Electrodes drip oil as our changer carries them between the machine and its magazine. I need the floor of the tray below, 60 a year.

Datum is the arm's swing axis, x to the right, y to the rear. The arm swings round the front, and electrodes on it reach 358 mm from the axis. The magazine turns about (-669, 179), where they reach 305 mm. The machine's skirt stands at x = 10. Keep out of the corner right of x = -132 and behind y = 155: column covers hang over it and a hose rises through it.

Three steel supports have their tops level:
- an arm, x -1,012 to 68, y 165 to 265
- a rib, x -422 to -402, y -385 to 165
- an angle along the skirt, x -30 to 10, y -687 to 95

A steel strip, 18 mm high and 2 mm thick, will be welded on top round the edge as a rim. Operators walk round the outside.

The floor has to lie under two round areas, the arm's sweep and the magazine, and dodge the column covers. One flat sheet cut to a twelve-cornered outline does that, about 1,099 x 1,340 mm over all. Its edge stays at least 100 mm outside the electrodes' paths on the open sides, so drops that fall a little wide still land on it. The corners round the magazine are cut off at an angle, which keeps them out of the operator's way.

Toward the machine it stops 3 mm short of the skirt. A step in the outline goes round the covers, 2 mm in front of them and 22 mm beside them.

It is 2 mm DC01, laser cut, and welds directly to the supports and rim; it is powder coated after welding. Bare, the sheet would sag about 3 mm at its front edge, 395 mm from the arm; the upright rim stiffens that edge. Corners are rounded to 5 mm, so a bent strip can follow them. There are no holes to leak.

The part in build123d (millimetres):

```python
"""Drip tray, drawn from the machine's origin: the arm's swing axis stands at x = -738, y = -155, and the supports' tops at z = 850."""

from build123d import *

RIGHT = (1, 0, 0)
REAR = (0, 1, 0)
UP = (0, 0, 1)
SHEET = 2
TRAY_Z = (850, 870)
TRAY_R = 5
TRAY_OUTLINE = [(-731, -842), (-775, -850), (-1205, -550), (-1205, -385), (-1630, -385), (-1830, -150),
                (-1830, 220), (-1560, 490), (-1265, 490), (-892, 130), (-892, -2), (-731, -2)]


def profile(plane, *outlines):
    """A sketch of outlines whose corners are (u, v) or (u, v, radius)."""
    with BuildSketch(plane) as sketch:
        for outline in outlines:
            corners = [corner[:2] for corner in outline]
            turn = sum(a[0] * b[1] - a[1] * b[0] for a, b in zip(corners, corners[1:] + corners[:1]))
            Polygon(*(corners if turn > 0 else corners[::-1]), align=None)
            for u, v, radius in (corner for corner in outline if len(corner) > 2 and corner[2]):
                fillet(sketch.vertices().sort_by_distance((u, v, 0))[0], radius)
    return sketch.sketch


def prism(axis, span, *outlines, mode=Mode.ADD):
    """Outlines in (y, z), (x, z) or (x, y), extruded over the span along "x", "y" or "z"."""
    plane, way = {"x": (Plane.YZ, RIGHT), "y": (Plane.XZ, REAR), "z": (Plane.XY, UP)}[axis]
    plane = Plane(Vector(way) * min(span), plane.x_dir, plane.z_dir)
    extrude(profile(plane, *outlines), max(span) - min(span), dir=way, mode=mode)


with BuildPart() as pan:
    prism("z", (TRAY_Z[0], TRAY_Z[0] + SHEET), [(x, y, TRAY_R) for x, y in TRAY_OUTLINE])

result = pan.part
```
